- Holds two cameras at a quadcopter's nose and lets the pilot set their tilt by hand, from level to 30° up, with a stop at each end.
- Datum: an M3 pivot bolt across the nose. Two cheeks stand 32 mm apart on it, with a 0.5 mm washer inside each; squeezing them holds the angle.
- Body plates lie 15.75 mm above and below the pivot and start 22 mm behind it.
- Main camera: 26 mm wide, 28 high, 52 long, 42 g. M2 side threads 32 mm from its rear at mid-height, and 6 mm from its rear, 7.5 mm higher.
- Pilot camera: 19 mm square, 28 mm long with its lens, 9 g. M2 side threads 7 mm from its rear at mid-height.
- It sits above the main camera; both look the same way.
- Vibration, sun and dust. 300 a year.

Two cameras of different widths, a pivot and two stops in one light piece would be awkward to mill, and 300 a year won't pay for a mould. Printed PA12 gives the shape directly and is tough enough for a nose.

The housing is 31 mm wide, the cheeks' gap less the two washers. Its side walls are 2.3 mm thick and stand 26.4 mm apart. Bosses 3.5 mm long reach in to the narrower pilot camera and leave 19.4 mm between them. Openings of exactly 26 and 19 mm would give neither camera any play, and a print that comes out tight wouldn't let them slide in. So each camera has 0.4 mm of play, which its screws take up by drawing the walls in. A 2.5 mm shelf under each camera ties the walls together. A 12 mm hub round the bolt runs right across, so the cheeks squeeze solid material.

Two tails run back between the body plates. Their rounded ends are centred 32 mm from the pivot and have a 7.5 mm radius: 15° either way from the middle setting, 32 x sin 15° + 7.5 = 15.8 mm, and they meet a plate. That stops the tilt at 0° and 30° without extra pieces.

The part in OpenSCAD (millimetres):

```openscad
// Camera housing.

$fn = 96;
eps = 0.01;

SHEET = 2.5;
M2_CLEAR = 2.2;
M3_CLEAR = 3.2;
TUBE = 25;
LEAD_GAP = 4;
BAY_H = SHEET + TUBE + LEAD_GAP;
TILT = 15;
TILT_SWING = 15;
NOSE_GAP = 32;
WASHER_T = 0.5;
HOUSING_IN = 26.4;
HOUSING_W = NOSE_GAP - 2 * WASHER_T;
HOUSING_SIDE = [[-4, -7], [18, -9], [61, 13], [47, 42], [31, 74], [13, 74], [6, 45], [0, 14]];
HOUSING_HUB_D = 12;
HOUSING_SHELVES = [[10, 50, 19.7], [12, 34, 51.5]];  // back, front, up
SHELF_T = 2.5;
TAIL_L = 32;  // the housing's tails meet the plates at both ends of the tilt
TAIL_T = 4;
TAIL_R = BAY_H / 2 - TAIL_L * sin(TILT_SWING);
MAIN_SCREWS = [[40, 36.5], [14, 44]];
PILOT_W = 19;
CAMERA_PLAY = 0.4;  // lets a camera slide in; its screws draw the walls in to it. HOUSING_IN gives the 26 mm main camera the same
PILOT_SCREW = [23, 64.5];

function unit(v) = v / norm(v);

// The arc of radius r that rounds corner p, between its neighbours a and b.
function corner(a, p, b, r) =
    let (
        u = unit(a - p),
        v = unit(b - p),
        angle = acos(u * v),
        centre = p + unit(u + v) * r / sin(angle / 2),
        start = atan2(u[0], -u[1]),
        turn = 180 - angle,
        steps = max(1, ceil(turn / 360 * $fn))
    )
    [for (i = [0 : steps])
        let (t = start + turn * i / steps)
        centre + r * [cos(t), sin(t)]];

// A convex, counterclockwise outline through the points, each corner with its radius.
module rounded(points, radii) {
    n = len(points);
    polygon([
        for (i = [0 : n - 1])
            each corner(points[(i + n - 1) % n], points[i], points[(i + 1) % n], radii[i])
    ]);
}

module both_sides() {
    for (side = [0, 1])
        mirror([0, 0, side]) children();
}

module walls() {
    difference() {
        linear_extrude(HOUSING_W, center = true)
            rounded(HOUSING_SIDE, [2, 6, 5, 20, 8, 8, 20, 10]);
        cube([200, 200, HOUSING_IN], center = true);
    }
}

module tail() {
    translate([0, 0, HOUSING_W / 2 - TAIL_T])
        linear_extrude(TAIL_T)
            hull() {
                circle(TAIL_R);
                rotate(-TILT) translate([-TAIL_L, 0]) circle(TAIL_R);
            }
}

module hub_and_shelves() {
    linear_extrude(HOUSING_IN + 2 * eps, center = true) {
        circle(d = HOUSING_HUB_D);
        for (s = HOUSING_SHELVES)
            translate([s[0], s[2]]) square([s[1] - s[0], SHELF_T]);
    }
}

// bosses for the narrower camera
module boss() {
    translate([PILOT_SCREW[0], PILOT_SCREW[1], (PILOT_W + CAMERA_PLAY) / 2])
        cylinder(r = 4, h = (HOUSING_IN - PILOT_W - CAMERA_PLAY) / 2 + eps);
}

module screw_holes() {
    linear_extrude(2 * HOUSING_W, center = true) {
        circle(d = M3_CLEAR);
        for (p = concat(MAIN_SCREWS, [PILOT_SCREW]))
            translate(p) circle(M2_CLEAR / 2 + 0.1);
    }
}

// a sketch here is (forward, up)
rotate([90, 0, -90])
    difference() {
        union() {
            walls();
            both_sides() tail();
            hub_and_shelves();
            both_sides() boss();
        }
        screw_holes();
    }
```
